Two identical fingers on a parallel gripper hold a strawberry's stalk while it is cut. Either finger must accept either cutting plate: a blade on one flank, or an anvil on the other.

Datum: the gripper slide's front face, on its centre line (x = 0), at the plane where the fingers meet (y = 0); z runs forward.
- Slide: 20 mm in x, y from 0 to 13. M3 threads at x = ±6.5, y = 6.5. Dowels of 2 mm, m6, at y = 4 and 10.5, 3 mm proud.
- Soft pad: 4 mm thick from y = 0, 4 wide, 24 long, ending at z = 66.
- Blade: inner face at x = -3.15. Anvil: 1 mm thick, outer face at x = 3. Both take M2 screws at y = 7, z = 49 and 60.

The grip is 50 N, anywhere up to the tip. From z = 30 on, keep the finger's section within 8 x 8 mm, to slip between leaves. Wet sap, daily wiping. 20 a year.

The finger is of 7075, milled and anodised. The load alone doesn't call for it: 6061-T6 yields at about 275 MPa, nearly five times the stress worked out below. But the M2 threads wear less in the harder alloy as blades are changed.

The flanks follow from the cutting plates. One lies at x = -3.15, against the blade; the other at x = 2, behind the 1 mm anvil. When two such fingers face each other, blade and anvil pass with 0.15 mm of play. The finger is then 5.15 mm thick. The M2 holes go right through, so one pattern serves both flanks.

Behind the pad the finger is 6 mm deep. With the force at the tip, the stress at z = 30 is 50 N x 36 mm / 31 mm³ = 58 MPa, far below the alloy's yield. From there it deepens to 11.5 mm at the root, as the bending grows.

The root is a 5 mm plate, 20 mm wide, for the two M3 screws. Holes for both dowels fix its place, because the screws' play alone would exceed the blade's 0.15 mm. The holes are reamed to 2.03 mm after anodising: at 2.00 mm they would be up to 0.008 mm too tight for the m6 dowels, and the finger would jam on them. The play that this leaves shifts blade and anvil by less than 0.07 mm together. Each hole's axis is held in a zone of 0.02 mm, so that both dowels enter; that adds less than 0.05 mm, and the sum stays within the 0.15 mm.

The part in build123d (millimetres):

```python
"""Jaw."""

from functools import cache
from build123d import *

CLEAR = {2: 2.4, 2.5: 2.9, 3: 3.4, 4: 4.5, 5: 5.5, 6: 6.6}
JAW_L = 66
JAW_T = 6
JAW_W = 13
JAW_ROOT = 5
ROOT_Y = 1.5
FINGER_Y = 10
PAD_T = 4
ANVIL_T = 1
SHEAR_GAP = 0.15
DOWEL_SLIP = 0.03  # the oversize of the reamer, used after anodising, so that the finger slides onto its m6 dowels
BLADE_X, ANVIL_X = -JAW_T / 2 - SHEAR_GAP, JAW_T / 2 - ANVIL_T
DOWN = (Align.CENTER, Align.CENTER, Align.MAX)
PX = (1, 0, 0)
NX = (-1, 0, 0)
PZ = (0, 0, 1)
SIDES = (-1, 1)
ADD = Mode.ADD
CUT = Mode.SUBTRACT


def spot(x, y, z, way=PZ):
    """A place on a face; its z axis points out of the material."""
    return Location(Plane((x, y, z), z_dir=way))


def moved(places, by):
    """The same places, further out along their own axes."""
    return [p * Pos(0, 0, by) for p in places]


def block(x0, x1, y0, y1, z0, z1, mode=ADD):
    with Locations(((x0 + x1) / 2, (y0 + y1) / 2, (z0 + z1) / 2)):
        Box(abs(x1 - x0), abs(y1 - y0), abs(z1 - z0), mode=mode)


def drill(places, d, depth):
    with Locations(*places):
        Cylinder(d / 2, depth, align=DOWN, mode=CUT)


def outline(plane, points, radius=0):
    """A polygon on a plane, with rounded corners."""
    with BuildSketch(plane) as shape:
        with BuildLine():
            Polyline(*points, close=True)
        make_face()
        if radius:
            fillet(shape.vertices(), radius)
    return shape.sketch


JAW_SCREWS = [spot(s * 6.5, JAW_W / 2, 0) for s in SIDES]
JAW_DOWELS = [spot(0, y, 0) for y in (4, 10.5)]  # they keep the blade's play over the anvil
BLADE_SCREWS = [spot(BLADE_X, (PAD_T + FINGER_Y) / 2, JAW_L - z, NX) for z in (6, 17)]


@cache
def make_jaw():
    """A slim finger that slips in beside the stalk. One flank takes the blade; on the other jaw, the other flank takes the anvil."""
    side = [(ROOT_Y, 0), (JAW_W, 0), (JAW_W, JAW_ROOT + 4), (FINGER_Y, 30), (FINGER_Y, JAW_L - 2), (FINGER_Y - 2, JAW_L), (PAD_T, JAW_L), (PAD_T, 30), (ROOT_Y, JAW_ROOT + 4)]
    with BuildPart() as jaw:
        block(-10, 10, ROOT_Y, JAW_W, 0, JAW_ROOT)
        extrude(outline(Plane.YZ.offset(BLADE_X), side), ANVIL_X - BLADE_X, dir=PX)
        drill(moved(JAW_SCREWS, JAW_ROOT), CLEAR[3], JAW_ROOT)
        drill(moved(JAW_DOWELS, 4), 2 + DOWEL_SLIP, 4)  # each axis in a zone of 0.02
        drill(BLADE_SCREWS, 2, JAW_T)
    return jaw.part


result = make_jaw()
```
